Design the follower crank that swings a gripper's right finger. A servo-driven crank turns it 1:1 by teeth. One a year, indoors.

Datum: its pivot axis, arm along +y, the other crank 25.5 mm toward −x. The mating teeth are module 1.5, 17 to the full circle, 20° pressure angle. With both arms 6° outward from straight ahead, the other crank has a tooth on the line of centres. The arm swings from 1.5° inward to 86° outward.

The finger's pin is 32 mm from the pivot. Both pins are 3.96 mm brass sleeves, with 5.4 mm from the seat to the screw head. Under it stands a 13.6 mm boss round the pivot; away from the arm, 5.4 mm below the seat is free, but only 3 mm over a 5.6 mm screw head that lies 5 mm outward and 14 mm ahead of the pivot.

At servo stall it passes 0.27 N m, and the finger pushes along the arm with 50 N. The fitter must see the right mesh.

At stall the teeth carry 0.27 / 0.01275 = 21 N. I make them 7.8 mm wide, deeper than the 5 mm body, by letting them hang 2.8 mm below it into the free space. Root stress is then about 6 MPa. The hanging ring starts at 17 mm diameter and clears the boss. With the arm far out, the teeth pass over the screw head: 3 - 2.8 leaves 0.2 mm when the crank rests on its seat, so they can't hang any deeper.

The swing uses 87.5°, just over four pitches, so eight teeth are enough, with at least one spare at each end. They are set half a pitch off to meet the other crank's tooth. A shallow dot on the top face points at the other crank when the arm stands 6° out, and shows the fitter the right mesh.

The arm is 5.6 x 5 mm and sees about 9 MPa at the disc, push included. PLA carries that, printed on the top face so that the layers run along teeth and arm. Both eyes are reamed to 4 mm, with a lead-in from below.

The model, in CadQuery:

```python
"""Geared crank."""

import math
import cadquery as cq

GEAR_MODULE, GEAR_TEETH, BACKLASH, PRESSURE_ANGLE = 1.5, 17, 0.2, 20
TOOTH_W, TOOTH_RING_BORE = 7.8, 17  # the teeth reach below the discs
MARK_D, MARK_AT = 1.6, 8.5
LINK_L = 32
LINK_W = 5.6
LINK_T = 5
EYE_D = 6.8
SPLAY = 6
CRANK_DISC_D = 21.5
PIVOT_HOLE_D = 4
LEAD_IN = 0.3


def polar(radius, degrees):
    return radius * math.cos(math.radians(degrees)), radius * math.sin(math.radians(degrees))


def eye_hole():
    """Reamed eye, with a lead-in from below."""
    radius = PIVOT_HOLE_D / 2
    return (
        cq.Workplane("XZ")
        .polyline([(0, 0), (radius + LEAD_IN, 0), (radius, LEAD_IN), (radius, LINK_T), (0, LINK_T)])
        .close()
        .revolve(360, (0, 0, 0), (0, 1, 0))
    )


def gear_tooth():
    """One involute tooth that points along +x."""
    pitch = GEAR_MODULE * GEAR_TEETH / 2
    base, tip = pitch * math.cos(math.radians(PRESSURE_ANGLE)), pitch + GEAR_MODULE
    involute = lambda r: math.tan(math.acos(base / r)) - math.acos(base / r)
    half = lambda r: math.degrees((math.pi * GEAR_MODULE - BACKLASH) / (4 * pitch) + involute(pitch) - involute(r))
    radii = [base + (tip - base) * k / 4 for k in range(5)]
    lower, upper = [[polar(r, s * half(r)) for r in radii] for s in (-1, 1)]
    return (
        cq.Workplane("XY", origin=(0, 0, LINK_T - TOOTH_W))
        .moveTo(*polar(base - 2, -half(base) - 2))
        .lineTo(*lower[0])
        .spline(lower[1:], includeCurrent=True)
        .lineTo(*upper[-1])
        .spline(upper[-2::-1], includeCurrent=True)
        .lineTo(*polar(base - 2, half(base) + 2))
        .close()
        .extrude(TOOTH_W)
    )


# A toothed disc; the teeth face the other crank, half a pitch apart from its own
step = 360 / GEAR_TEETH
angles = [180 + SPLAY + (k + 0.5) * step for k in range(-2, 6)]
tooth = gear_tooth()
crank = cq.Workplane("XY", origin=(0, 0, LINK_T - TOOTH_W)).circle(CRANK_DISC_D / 2).extrude(TOOTH_W)
for a in angles:
    crank = crank.union(tooth.rotate((0, 0, 0), (0, 0, 1), a))

# below the disc only the toothed sector stays
sector = (
    cq.Workplane("XY")
    .polyline([(0, 0), *[polar(CRANK_DISC_D, a) for a in (angles[0] - step / 2, *angles, angles[-1] + step / 2)]])
    .close()
    .extrude(-TOOTH_W)
)
relief = (
    cq.Workplane("XY")
    .circle(2 * LINK_L)
    .extrude(-TOOTH_W)
    .cut(sector)
    .union(cq.Workplane("XY").circle(TOOTH_RING_BORE / 2).extrude(-TOOTH_W))
)
crank = crank.cut(relief)

# An arm along +y
arm = (
    cq.Workplane("XY")
    .center(0, LINK_L / 2)
    .rect(LINK_W, LINK_L)
    .extrude(LINK_T)
    .union(cq.Workplane("XY").center(0, LINK_L).circle(EYE_D / 2).extrude(LINK_T))
)
crank = crank.union(arm)

crank = crank.cut(eye_hole()).cut(eye_hole().translate((0, LINK_L, 0)))

mark = (
    cq.Workplane("XY", origin=(0, 0, LINK_T - 0.4))
    .pushPoints([polar(-MARK_AT, SPLAY)])
    .circle(MARK_D / 2)
    .extrude(0.4)
)
result = crank.cut(mark)
```
